One small gear is to serve three places in a toy: on two motor shafts and in the middle of a gearbox shaft.

- All shafts are knurled 2 mm steel; on the gearbox shaft the knurl is 6 mm long.
- Teeth: module 0.5. Partners have 40 teeth at 12.5 mm between axes, or 50 teeth at 15 mm; all are shifted by -0.25.
- On the gearbox shaft it drives two 40-tooth gears side by side, which together span 7.4 mm.
- There, one end stops on a 3 mm shoulder, and a 3 mm sleeve bears on the other end. Round the shoulder swings a bracket with a 5.4 mm boss, only 0.15 mm from the gear; the sleeve grows thicker 0.7 mm from the gear.
- Worst torque: 4.3 mN m, on the gearbox shaft. Motor shafts turn at up to 9,000 rpm.
- Greased and quiet. It must not split on its shaft over the years.
- 180,000 a year.

The distances call for 10 teeth. So few teeth are undercut at the root, so I shift them outward by +0.25, which thickens them and matches the partners' -0.25. The tips are then 6.25 mm across and the roots 3.9 mm.

A length of 7.6 mm covers both driven gears, and the same piece serves the motors. One mould makes all three.

Acetal, injection moulded, is quiet and slippery in grease. At 4.3 mN m the teeth carry 4.3/2.5 = 1.7 N in all.

Splitting is the real risk, with under 1 mm of wall between bore and root. The bore is therefore only 0.03 mm tight, and the knurl carries the torque. Lead-ins at both ends ease the press. The gate sits on one end, at the root of a tooth, outside the ring where shoulder or sleeve bears. On the gearbox shaft that end must face the sleeve, where the gate's scar has 0.7 mm of room; at the shoulder it could rub on the bracket.

CAD program (FreeCAD, mm):

```python
"""Pinion."""

import math

import FreeCAD as App
import Part
from FreeCAD import Vector

MODULE, BACKLASH = 0.5, 0.05
PINION_FORM = (0.25, 1.25, 1.1)
PINION_N = 10
PINION_L = 7.6
PIN_SNUG = 1.97


def slope(height, angle):
    return abs(height) * math.tan(math.radians(angle))


def polar(radius, angle):
    return Vector(radius * math.cos(math.radians(angle)), radius * math.sin(math.radians(angle)), 0)


def teeth(count, form):
    """An involute spur gear of 20 degrees, with a tooth on +x."""
    pitch = count * MODULE / 2
    shift, addendum, dedendum = (share * MODULE for share in form)
    base, tip, root = pitch * math.cos(math.radians(20)), pitch + addendum, pitch - dedendum
    thick = math.pi * MODULE / 2 + math.copysign(2 * slope(shift, 20), shift) - BACKLASH

    def involute(a):
        return math.tan(a) - a

    def half(r):
        return math.degrees(thick / (2 * pitch) + involute(math.radians(20)) - involute(math.acos(min(base / r, 1))))

    def at(r, s, n):
        return polar(r, n * 360 / count + s * half(r))

    low, edges = max(base, root), []
    middle = (low + tip) / 2
    for k in range(count):
        if low > root:
            edges.append(Part.LineSegment(at(root, -1, k), at(low, -1, k)).toShape())
        edges.append(Part.Arc(at(low, -1, k), at(middle, -1, k), at(tip, -1, k)).toShape())
        edges.append(Part.LineSegment(at(tip, -1, k), at(tip, 1, k)).toShape())
        edges.append(Part.Arc(at(tip, 1, k), at(middle, 1, k), at(low, 1, k)).toShape())
        if low > root:
            edges.append(Part.LineSegment(at(low, 1, k), at(root, 1, k)).toShape())
        edges.append(Part.LineSegment(at(root, 1, k), at(root, -1, k + 1)).toShape())
    return Part.Face(Part.Wire(edges))


def seat_hole(d, low, high):
    """A straight bore with a lead-in at both ends."""
    profile = [(0, low), (d / 2 + 0.25, low), (d / 2, low + 0.3), (d / 2, high - 0.3), (d / 2 + 0.25, high), (0, high)]
    points = [Vector(r, 0, z) for r, z in profile]
    section = Part.Face(Part.makePolygon(points + points[:1]))
    return section.revolve(Vector(0, 0, 0), Vector(0, 0, 1), 360)


def make_pinion():
    """Only 0.03 tight, since the shaft's knurl carries the torque."""
    body = teeth(PINION_N, PINION_FORM).extrude(Vector(0, 0, PINION_L))
    return body.cut(seat_hole(PIN_SNUG, 0, PINION_L))


result = make_pinion()
Part.show(result)
```
